A cable chain hangs in a loop in front of a gantry's lift column. This bracket holds the loop's fixed end.

Datum: the chain's upright axis. The column's front face is a flat steel wall, 6.35 mm thick, 116.6 mm behind the axis. The wall's nearest side edge lies 25.4 mm to the right of the axis, and the wall runs on to the right from there; there is no wall behind the axis itself.

The chain's end bracket, 90 x 54 mm, is screwed to the underside by two M5 x 16 screws at 37.5 mm left and right of the axis. It uses 6.5 mm of their length. The lines, up to 48 mm across as a bundle, pass upward through the part.

The hanging leg and its jerks come to 100 N. Ten machines are built a year, with one bracket each.

The chain hangs beyond the column's edge, so the plate has to reach sideways as well as forward. I make it a slanted five-sided plate of 9.53 mm S235, laser cut and welded on edge to the column's front. Its root is 105 mm long, from 30 to 135 mm right of the axis. That leaves 4.6 mm of wall beside it for the end of the weld.

Round the axis the plate is 45 mm deep to the front and the left, enough for the chain's end bracket. A 60 mm hole passes the lines, and two M5 threads go right through.

The load is small: 100 N x 116.6 mm = 11.7 N·m at the root, or about 7 N/mm² over 105 x 9.53² ÷ 6 = 1,589 mm³. The axis also lies 82.5 mm to the left of the root's middle, so the load twists the plate with 100 N x 82.5 mm = 8.3 N·m. Over 105 x 9.53² ÷ 3 = 3,179 mm³ that is a shear of 2.6 N/mm². Together they come to √(7.3² + 3 x 2.6²), or about 9 N/mm², and S235 yields at 235. The plate needs no rib. Its thickness comes from the screws, which have 9.5 mm left for thread.

CAD program (FreeCAD, mm):

```python
"""Chain bracket. Takes the fixed end of the lift chain, which lies at its origin."""

import math
import FreeCAD as App
import Part
from FreeCAD import Vector


def polar(radius, angle):
    return (radius * math.cos(math.radians(angle)), radius * math.sin(math.radians(angle)))


def ring(diameter, count, start=0):
    return [polar(diameter / 2, start + 360 * k / count) for k in range(count)]


T6 = 6.35
T10 = 9.53
COLUMN_FRONT = -132
CHAIN_HOLE = 60
CHAIN_SCREWS = ring(75, 2)
LIFT_CHAIN_Y = -255


def outline(corners):
    points = [Vector(x, y, 0) for x, y in corners]
    return Part.Face(Part.makePolygon(points + points[:1]))


def pierce(piece, spots, d):
    """Holes along z, right through the piece that is being built."""
    box = piece.BoundBox
    return piece.cut([Part.makeCylinder(d / 2, box.ZLength + 2, Vector(x, y, box.ZMin - 1))
                      for x, y in spots])


root = COLUMN_FRONT - T6 - LIFT_CHAIN_Y
part = outline([(-45, -45), (45, -45), (135, root), (30, root), (-45, 45)]).extrude(Vector(0, 0, T10))
part = pierce(part, [(0, 0)], CHAIN_HOLE)
part = pierce(part, CHAIN_SCREWS, 5)

result = part
Part.show(result)
```
